At each end of a driverless carrier a laser scanner looks out through a slot in the sheet cover. Design the floor of that slot; 100 a year.

Datum: the bulkhead behind the cover, and the vehicle's centreline. Inside, the 2 mm cover is 996 wide, its end wall is 248 from the bulkhead, and its two corners are cut at 45 degrees by 34, with 2 mm bend radii. A sheet that closes the back of the slot stands on your part from 166 to 168.

The scanner weighs 0.5 kg and hangs from below. Its 70 mm head comes up through your part at 206 from the bulkhead; two M4 screws, 50 either side of the centreline, hold it from underneath. Nothing may stand more than 5 mm up, or it enters the scanner's view. Below the slot the cover's end wall is split at the middle and carries a bumper, so the two halves need tying together.

The scanner's view rules out any upturned edge, so this is a flat sheet: 2 mm DC01, the cover's own thickness, which welds evenly to it. Laser cutting gives the whole outline without a tool.

It follows the inside of the cover with 0.2 mm of play at the sides and the end, so it drops in and can be welded along its edge. That joins both halves of the split end wall and stiffens the band that carries the bumper.

It runs from 160 to 247.8 mm out from the bulkhead. Starting at 160 leaves 6 mm behind the slot's back sheet, room for a weld there.

The head gets a 71 mm hole, half a millimetre clear all round, with a 6.3 mm strip left in front of it. Two 5.4 mm holes take M4 clinch nuts, because 2 mm of sheet is too thin for a good M4 thread. The nuts stand up only 2 mm.

The part in FreeCAD (millimetres):

```python
"""Slot sill."""

import math

import FreeCAD as App
import Part
from FreeCAD import Vector

WIDTH = 1000
CABINET_L = 250
CABINET_T = 2
CORNER = 35
SHELF_X = 160
SCANNER_X = 206
SCANNER_D = 70
SCANNER_PITCH = 100
CLINCH_HOLE = {4: 5.4, 5: 6.4}  # for self-clinching nuts
INSIDE_HALF, INSIDE_END = WIDTH / 2 - CABINET_T - 0.2, CABINET_L - CABINET_T - 0.2


def cabinet_plan(start):
    """The room inside the cover, seen from above, from x = start to its end wall; x runs out from the bulkhead."""
    cut = CORNER - 1
    points = [Vector(start, -INSIDE_HALF, 0), Vector(INSIDE_END - cut, -INSIDE_HALF, 0),
              Vector(INSIDE_END, cut - INSIDE_HALF, 0), Vector(INSIDE_END, INSIDE_HALF - cut, 0),
              Vector(INSIDE_END - cut, INSIDE_HALF, 0), Vector(start, INSIDE_HALF, 0)]

    # The four outer corners each turn 45 degrees and are rounded with radius CABINET_T
    half_turn = math.radians(22.5)
    setback = CABINET_T * math.tan(half_turn)
    inset = CABINET_T / math.cos(half_turn) - CABINET_T
    edges = []
    last = points[0]
    for before, corner, after in zip(points, points[1:], points[2:]):
        back = (before - corner).normalize()
        ahead = (after - corner).normalize()
        arc_start = corner + back * setback
        arc_middle = corner + (back + ahead).normalize() * inset
        arc_end = corner + ahead * setback
        edges.append(Part.LineSegment(last, arc_start).toShape())
        edges.append(Part.Arc(arc_start, arc_middle, arc_end).toShape())
        last = arc_end
    edges.append(Part.LineSegment(last, points[-1]).toShape())
    edges.append(Part.LineSegment(points[-1], points[0]).toShape())
    return Part.Face(Part.Wire(edges))


sill = cabinet_plan(SHELF_X).extrude(Vector(0, 0, CABINET_T))
holes = [Part.makeCylinder(SCANNER_D / 2 + 0.5, CABINET_T + 2, Vector(SCANNER_X, 0, -1))]
for side in (-1, 1):
    holes.append(Part.makeCylinder(CLINCH_HOLE[4] / 2, CABINET_T + 2,
                                   Vector(SCANNER_X, side * SCANNER_PITCH / 2, -1)))
sill = sill.cut(holes)

result = sill
Part.show(result)
```
